Design the disc that carries three planet gears of a screwdriver's first gear stage and hands their torque, 0.35 N m at stall, to a pinion on its axis. The planets are 4 mm wide and turn on 3 mm hardened dowel pins, 8 mm long, on a 7.2 mm radius directly behind the disc; the pinion enters from the front with a hexagonal tail, 4.95 mm across flats and 3.8 mm long. There is 4.2 mm of room between the gears ahead and behind, inside a ring gear with a 21 mm tip circle, and the disc floats there in grease at up to 4,000 rpm. Yearly quantity: 1,200.

With nothing but the gears to guide it, the disc should be plain and as thick as the room allows, so that the overhung pins stand firm. It is 4 mm thick, which leaves 0.2 mm of play, and 20 mm across, 0.5 mm clear of the ring gear's tips.

Each pin carries 0.35 / 3 / 0.0072 = 16 N in the middle of its planet, about 2 mm from the disc. That bends it with 13 MPa, so a pin held at one end will do and no second plate is needed.

The pins are pressed into reamed holes of 2.98 mm, with a small countersink on the planets' side to lead them in. Outside each hole 1.3 mm of rim is left. The hexagon is 5 mm across flats and broached right through, which spares a blind corner.

The material is 42CrMo4, turned from bar; it holds the press fits and the hexagon's edges.

The part in CadQuery (millimetres):

```python
"""First carrier."""

import math
import cadquery as cq

CHAMFER = 0.3
PRESS = 0.02  # m6 pins in reamed holes
MODULE, SUN_TEETH, PLANET_TEETH, PLANETS = 0.4, 18, 18, 3
SUN_TURN = 180 / SUN_TEETH  # the ring gear has a gap on +x, so each planet has a tooth there and each sun a gap
ORBIT_R = MODULE * (SUN_TEETH + PLANET_TEETH) / 2
PLANET_PIN = 3
PLANET_PIN_SEAT = PLANET_PIN - PRESS
CARRIER_D = 20
CARRIER_T = 4
SUN_HEX = 5

hexagon = (
    cq.Workplane("XY")
    .polygon(6, SUN_HEX / math.cos(math.radians(30)))
    .extrude(CARRIER_T)
    .rotate((0, 0, 0), (0, 0, 1), SUN_TURN)
)

disc = (
    cq.Workplane("XY")
    .circle(CARRIER_D / 2)
    .extrude(CARRIER_T)
    .edges("%CIRCLE")
    .chamfer(CHAMFER)
    .cut(hexagon)
    .faces(">Z")
    .workplane(origin=(0, 0, 0))
    .polarArray(ORBIT_R, 0, 360, PLANETS)
    .cskHole(PLANET_PIN_SEAT, PLANET_PIN + 0.4, 90)
)

result = disc
```
